In the tail of a spraying drone this piece carries the power board, about half a kilo, 6 mm above it on M3 standoffs at (±110, 98), (±81, 36), (0, 36) and (0, 98) mm, measured sideways from the centre and back from a cross beam's rear face. It is fixed to that face by two M5 screws at ±20, 25 mm above its own upper face, between cable seals 33 mm across at ±58 and ±122, 19 mm above it; two braces land on it with M4 screws at (±150, 51), a 90 g radar hangs below on M3 screws at (±42, 86) and sends a 3 mm lead, with a plug of 13 × 10 mm, up to the board, and M4 screws at (±128, 60) and (±70, 114) tie it to the covers. The covers leave 320 mm across and 135 mm back, but only 90 mm back at the sides, where their corners slant; it sees landing jolts and damp, and we need 2,000 a year.

Everything here is holes in one plane plus one upright face, so a laser-cut sheet with a single bend does it, with no tool to pay off at 2,000 a year. I take 2 mm 5052-H32, which bends well, and anodise it against the damp.

The flange is 72 mm wide. The inner seals begin 41.5 mm from the centre, so it passes between them with 5.5 mm to spare on each side. Beyond the flange the deck's edge stands 9 to 14 mm off the beam, clear of the seals' lips. So narrow a flange would let the deck rock, which is why the braces land far out, 9 mm from the side edges.

The deck is 318 mm wide and reaches 124 mm back; its rear corners are cut to follow the covers, so that its sides end about 60 mm back, where there is room for 90. The radar's and braces' holes, 4.2 and 5.4 mm, take clinch nuts, so nobody has to hold a nut inside the tail. The lead comes up through an 18 mm hole, which its plug, 16.4 mm across the corners, passes bare; a split grommet then goes round the lead. Two windows of 48 × 28 mm lie under the board.

The model, in build123d:

```python
"""Rear deck. x runs sideways from the centre and y back, with the cross beam's rear face at y = 360; z points up from the sheet's underside."""

import functools
import math
from typing import NamedTuple
from build123d import *

FRONT, REAR = -1, 1
SIDES = (1, -1)
STATION = {FRONT: (-378, 382), REAR: (338, 582)}
CROSS_W = 44
NOSE = Pos(0, -493, 317) * Rot(25, 0, 0)
TAIL_SEAM = 603
CLINCH_NUTS = {3: (4.2, 6.3, 1.5), 4: (5.4, 7.9, 2)}  # by thread: hole, body, height


def sin(degrees):
    return math.sin(math.radians(degrees))


def cos(degrees):
    return math.cos(math.radians(degrees))


def tan(degrees):
    return math.tan(math.radians(degrees))


def corner_arc(before, corner, after, radius):
    """Start, middle and end of the arc that rounds a corner."""
    a, b = (before - corner).normalized(), (after - corner).normalized()
    half = a.get_angle(b) / 2
    return corner + a * (radius / tan(half)), corner + (a + b).normalized() * (radius / sin(half) - radius), corner + b * (radius / tan(half))


def outline(corners, plane=Plane.XY):
    """A face from corners (x, y) or (x, y, radius)."""
    spots = [Vector(c[0], c[1]) for c in corners]
    runs = [corner_arc(spots[k - 1], p, spots[(k + 1) % len(spots)], c[2]) if len(c) > 2 else (p,) for k, (p, c) in enumerate(zip(spots, corners))]
    edges = []
    for run, following in zip(runs, runs[1:] + runs[:1]):
        if len(run) == 3:
            edges.append(Edge.make_three_point_arc(*run))
        if (following[0] - run[-1]).length > 1e-5:
            edges.append(Edge.make_line(run[-1], following[0]))
    face = Face(Wire(edges))
    return plane * (face if face.normal_at().Z > 0 else -face)


def rectangle(x0, x1, y0, y1, *radius):
    return [(x0, y0, *radius), (x1, y0, *radius), (x1, y1, *radius), (x0, y1, *radius)]


def both_sides(half):
    """The corners of a whole outline from those of its +x half."""
    return [*half, *((-c[0], *c[1:]) for c in reversed(half) if c[0])]


def drill(bores):
    """Takes the holes out of the part that is being built."""
    if bores:
        add([bore.solid() for bore in bores], mode=Mode.SUBTRACT)


class Panel(NamedTuple):
    """A flat of a sheet-metal piece. holes: (x, y, d), or outlines; flanges: what is bent from it."""

    corners: list
    holes: list = ()
    flanges: list = ()

    def face(self):
        holes = [outline(h).outer_wire() if isinstance(h, list) else Wire.make_circle(h[2] / 2, Plane((h[0], h[1], 0))) for h in self.holes]
        return Face(outline(self.corners).outer_wire(), holes)


class Flange(NamedTuple):
    """A bend that starts at a panel's edge. turn: of the flange's own y, which points away from that edge."""

    middle: tuple
    turn: float
    width: float
    angle: float
    panel: Panel


def folded(panel, t, frame=Location()):
    """The solids of a sheet-metal piece; bends have an inner radius of one thickness."""
    solids = [frame * Solid.extrude(panel.face(), (0, 0, t))]
    for flange in panel.flanges:
        edge, axis = frame * Pos(*flange.middle) * Rot(0, 0, flange.turn), 2 * t if flange.angle > 0 else -t
        section = outline(rectangle(-flange.width / 2, flange.width / 2, 0, t), Plane.XZ)
        solids.append(edge * Solid.revolve(section, abs(flange.angle), Axis((0, 0, axis), (flange.angle, 0, 0))))
        solids += folded(flange.panel, t, edge * Pos(0, 0, axis) * Rot(flange.angle, 0, 0) * Pos(0, 0, -axis))
    return solids


DECK_SCREWS = {FRONT: [(s * 45, 10) for s in SIDES], REAR: [(s * 20, 6) for s in SIDES]}  # x and z on the cross beam
RIVET_Z = 10.5  # height of the braces' upper screws over the cross beam's middle
STAY_X, STAY_Z = {FRONT: 78, REAR: 150}, RIVET_Z  # where the decks' stays are screwed to the cross beams
RIB_X = 162
DECK_T = 2
PILLAR_L = 40
REAR_DECK_Z = TAIL_SEAM - PILLAR_L
TAIL_SCREWS = both_sides([(128, 420), (70, 474)])
STANDOFF_D = 4.2
REAR_BOARD_AT = (0, 427)
REAR_BOARD_HOLES = [*both_sides([(110, 31), (81, -31)]), (0, -31), (0, 31)]
REAR_RADAR_AT = (0, 446)
REAR_RADAR_SCREWS = [(s * 42, 0) for s in SIDES]


def shifted(spots, by):
    return [(x + by[0], y + by[1]) for x, y in spots]


REAR_CLINCHES = shifted(REAR_RADAR_SCREWS, REAR_RADAR_AT)
DECK_LEAD = (-38, 470, 18)
STAY_W, STAY_T, STAY_FOOT, STAY_SCREW, STAY_REACH = 14, 3, 12, 6, {FRONT: 40, REAR: 44}  # two stays brace each deck; how far out along it they land
DECK_SLOPE = {FRONT: 25, REAR: 0}


def deck_root(end):
    """Where the deck's upper face, run on, meets the cross beam's: y points out along the deck."""
    y = STATION[end][0] + end * CROSS_W / 2
    z = REAR_DECK_Z if end == REAR else NOSE.position.Z + (y - NOSE.position.Y) * tan(DECK_SLOPE[end])
    return Pos(0, y, z) * Rot(0, 0, 90 - 90 * end) * Rot(-DECK_SLOPE[end], 0, 0)


@functools.cache
def stay(end):
    """A strip with a foot at each end, in the frame of the foot that lies on the deck; and its screw's place out along the deck."""
    slope, outer = DECK_SLOPE[end], 2 * STAY_T
    high = STATION[end][1] + STAY_Z - STAY_SCREW - 4 - deck_root(end).position.Z  # of the upper corner, over the deck's root
    run, rise = STAY_REACH[end] + high * sin(slope), high * cos(slope)
    lower = math.degrees(math.atan2(rise, run))
    upper = 90 - slope - lower
    taken = [outer * tan(angle / 2) for angle in (lower, upper)]
    length, half = math.hypot(run, rise) - sum(taken), STAY_W / 2
    hole = STAY_SCREW + 4 - taken[1]
    head = Flange((0, length), 0, STAY_W, upper, upstand(half, hole + STAY_FOOT - STAY_SCREW, [(0, hole, 4.5)], 3))
    strip = Panel(rectangle(-half, half, 0, length), [], [head])
    foot = Panel([(-half, -STAY_FOOT, 3), (half, -STAY_FOOT, 3), (half, 0), (-half, 0)], [(0, -STAY_SCREW, 4.5)], [Flange((0, 0), 0, STAY_W, lower, strip)])
    return foot, STAY_REACH[end] + taken[0] + STAY_SCREW


def stay_screws(end):
    """On the deck's upper face."""
    return [deck_root(end) * Pos(s * STAY_X[end], stay(end)[1]) for s in SIDES]


def stay_holes(end, frame):
    return [(*tuple((frame.inverse() * at).position)[:2], CLINCH_NUTS[4][0]) for at in stay_screws(end)]


def upstand(half, height, holes, radius=6):
    return Panel([(-half, 0), (half, 0), (half, height, radius), (-half, height, radius)], holes)


def rear_deck():
    t = DECK_T
    y, z = STATION[REAR]
    edge, start = y + CROSS_W / 2 + 2 * t, REAR_DECK_Z + t
    corners = both_sides([(36, edge), (38, edge + 5, 2), (RIB_X - 3, edge + 10, 10), (RIB_X - 3, 422, 10), (138, 452, 10), (78, 484, 10)])
    holes = [(*at, 4.5) for at in TAIL_SCREWS] + [(*at, STANDOFF_D) for at in shifted(REAR_BOARD_HOLES, REAR_BOARD_AT)] + [DECK_LEAD]
    holes += [(*at, CLINCH_NUTS[3][0]) for at in REAR_CLINCHES] + [rectangle(s * 50 - 24, s * 50 + 24, 404, 432, 8) for s in SIDES]
    return Panel(corners, holes + stay_holes(REAR, Location()), [Flange((0, edge), 180, 72, 90, upstand(36, z + 15 - start, [(x, z + up - start, 5.5) for x, up in DECK_SCREWS[REAR]]))])


panel = rear_deck()
t = DECK_T
bores = ()

with BuildPart() as piece:
    add(folded(panel, t))
    drill(bores)

result = piece.part
```
